Design one half of a floating camera ball, 250 mm across: the half that carries the batteries. Datum: ball centre, rim in z = 0, pole at -z.

- The other half meets it rim to rim. Tape round the seam covers 12 mm of this half.
- An upright support stands inside. Its foot is 100 x 25 mm (x, y) and curved to lie on a sphere of 105 mm radius; a tongue 28 x 25 mm reaches down to z = -107 and must be located.
- A cylindrical weight, 14.3 mm across and 50.3 long, lies along x at y = 22, z = -99.
- A 3 mm cable leaves at 85 degrees from x, and two 1 mm wires at -99 degrees, both clear of the tape.
- The cable can pull 20 N on a 25 mm disc inside.
- The 295 g ball hits stones at 1 m/s, in fresh water.
- At most 40 g. One is needed, with no money for a mould.

Weight and knocks both point to polystyrene foam. Between the 125 mm outside and the 105 mm sphere lies 1.67 litres, which at 20 g/l is 33 g. A single piece doesn't justify a mould, so I turn it from a billet and seal the cut surface with water-based paint. The boring bar leaves a 27 mm flat at the pole.

The tongue gets a milled mortise of 28.2 x 25.2 mm, 0.1 mm of play all round, with its floor at 107.1. Round reliefs of 3.3 mm radius clear the corners that a cutter can't make square. Beside it a trough, as wide as the weight and with its floor at 106.15, seats the cylinder.

Both holes point 8 degrees below the rim. That puts them 125 x sin 8° = 17 mm down the outside, beyond the tape's 12. They are 4 mm for the cable and 3.5 mm for the wire pair. The rim's edges are rounded to 1 mm.

The model, in CadQuery:

```python
"""Battery shell."""

import math
import cadquery as cq

PLAY = 0.1
BALL_R = 125
WALL = 20
CAVITY_R = BALL_R - WALL
RIM_EDGE_R = 1
FLOOR_D = 27  # the boring bar leaves a flat at the pole, where the block's mortise is cut
FLOOR_DEPTH = math.sqrt(CAVITY_R**2 - (FLOOR_D / 2) ** 2)
PORT_DIP = 8  # degrees below the seam, so that both ports clear the seam tape
CABLE_PORT_AT, CABLE_PORT_D = 85, 4
LEAD_PORT_AT, LEAD_PORT_D = -99, 3.5
BLOCK_T = 25
TENON_W, TENON_Z = 28, -107  # stands in a mortise in the battery half, which locates and clocks the block
MORTISE_R = 3.3  # reliefs in the mortise's corners, and the corners of the counterweight's trough
CELL_D = 14.3
CELL_L = 50.3
WEIGHT_Y, WEIGHT_Z = 22, -99  # it lies in a shallow trough, which seats it and lengthens its lever


def port(azimuth, d):
    return (
        cq.Workplane("XY", origin=(0, 0, BALL_R - WALL / 2))
        .circle(d / 2)
        .extrude(WALL, both=True)
        .rotate((0, 0, 0), (0, 1, 0), 90 + PORT_DIP)
        .rotate((0, 0, 0), (0, 0, 1), azimuth)
    )


def hemisphere(floor_d, floor_depth):
    diagonal = math.sqrt(0.5)
    return (
        cq.Workplane("XZ")
        .moveTo(0, -BALL_R)
        .threePointArc((BALL_R * diagonal, -BALL_R * diagonal), (BALL_R, 0))
        .lineTo(CAVITY_R, 0)
        .threePointArc((CAVITY_R * diagonal, -CAVITY_R * diagonal), (floor_d / 2, -floor_depth))
        .lineTo(0, -floor_depth)
        .close()
        .revolve(360, (0, 0), (0, 1))
        .edges(">Z")
        .fillet(RIM_EDGE_R)
    )


def mortise():
    length, width = TENON_W + 2 * PLAY, BLOCK_T + 2 * PLAY
    plane = cq.Workplane("XY", origin=(0, 0, TENON_Z - PLAY))
    reliefs = (
        plane.rarray(1, width - 2 * MORTISE_R, 1, 2)
        .slot2D(length + 2 * MORTISE_R, 2 * MORTISE_R)
        .extrude(WALL)
    )
    return plane.rect(length, width).extrude(WALL).union(reliefs)


def trough():
    return (
        cq.Workplane("XY", origin=(0, WEIGHT_Y, WEIGHT_Z - CELL_D / 2))
        .rect(CELL_L + 2 * MORTISE_R, CELL_D)
        .extrude(WALL)
        .edges("|Z")
        .fillet(MORTISE_R)
    )


result = (
    hemisphere(FLOOR_D, FLOOR_DEPTH)
    .cut(port(CABLE_PORT_AT, CABLE_PORT_D))
    .cut(port(LEAD_PORT_AT, LEAD_PORT_D))
    .cut(mortise())
    .cut(trough())
)
```
